- Aims three LED lamps at the counting chamber of a cell imager, without stray light between them.
- Datum: chamber centre; z away from the camera, y up, x across.
- Bolts to a flat cover at z 11 by two M3 screws that come through it at x ±9, y −24. It must cover an opening there of 24 x 21 mm centred at y −1.5.
- Each beam is at least 8 mm wide and tilted 30° from z: one each toward +x, −x and −y.
- Per lamp: a plano-convex lens, 12 mm diameter, 4.34 thick, f 15, and a 1 W LED on a 20 mm star board with M3 holes 19 mm apart. The LED belongs about 12 mm behind the lens's flat face.
- Two lamps also need a filter, 10 x 2 mm.
- Board pads must not touch metal; the LEDs are lit only in short flashes.
- 800 a year.

Three separate holders would each need aiming. In one block the angles come from the machine, so I mill it from 6061 and anodise it black. The same program runs three times with the block tilted 30°.

The base is 60 x 40.5 mm and reaches 1.5 mm or more past the opening on every side, which closes it to light. Two M3 holes, 8.5 deep, take the screws.

Each lamp is one stepped bore on its axis: 8.5 mm for the beam, 10.1 mm from 17.5 mm out for the filter, and 12.1 mm from 23 mm for the lens. The glass drops in from outside and is glued with 0.1 mm of play. All three bores are alike, though one stays without a filter.

A flat facet 36 mm from the chamber takes the LED board on 2 mm spacers. That puts the emitter about 12 mm behind the lens, near its focus, and leaves the three boards clear of each other.

CAD program (FreeCAD, mm):

```python
"""Lamp block."""

import FreeCAD as App
import Part
from FreeCAD import Vector

FIXTURE_HALF = 11
LAMP_TILT, LAMP_TURNS, FACET, LAMP_HALF, LAMP_TOP, LAMP_END = 30, (0, 180, 270), 36, 30, 10.5, 38
LAMP_SCREWS, LAMP_HOLE_L = [(s * 9, -24) for s in (-1, 1)], 8.5
LED_PITCH = 19
LED_HOLE_L = 6.5
GLUE_PLAY = 0.1
BEAM_D = 8.5
EXCITER_D = 10
EXCITER_AT = 17.5
CONDENSER_D = 12
CONDENSER_AT = 23


def lamp(turn, distance=0):
    rotation = App.Rotation(Vector(0, 0, 1), turn) * App.Rotation(Vector(0, 1, 0), LAMP_TILT)
    return App.Placement(rotation.multVec(Vector(0, 0, distance)), rotation)


def hole(radius, depth, x=0):
    return Part.makeCylinder(radius, depth, Vector(x, 0, -depth))


block = Part.makeBox(2 * LAMP_HALF, LAMP_HALF + LAMP_TOP, LAMP_END - FIXTURE_HALF,
                     Vector(-LAMP_HALF, -LAMP_HALF, FIXTURE_HALF))
block = block.makeFillet(3, [e for e in block.Edges if e.BoundBox.ZLength > 1])

for turn in LAMP_TURNS:
    size = 4 * LAMP_HALF
    tools = [Part.makeBox(size, size, size, Vector(-size / 2, -size / 2, 0))]
    for d, floor in ((BEAM_D, 0), (EXCITER_D + GLUE_PLAY, EXCITER_AT), (CONDENSER_D + GLUE_PLAY, CONDENSER_AT)):
        tools.append(hole(d / 2, FACET - floor))
    for x in (-LED_PITCH / 2, LED_PITCH / 2):
        tools.append(hole(1.5, LED_HOLE_L, x))
    for tool in tools:
        block = block.cut(tool.transformed(lamp(turn, FACET).toMatrix()))

for x, y in LAMP_SCREWS:
    block = block.cut(Part.makeCylinder(1.5, LAMP_HOLE_L, Vector(x, y, FIXTURE_HALF)))

result = block.removeSplitter()
Part.show(result)
```
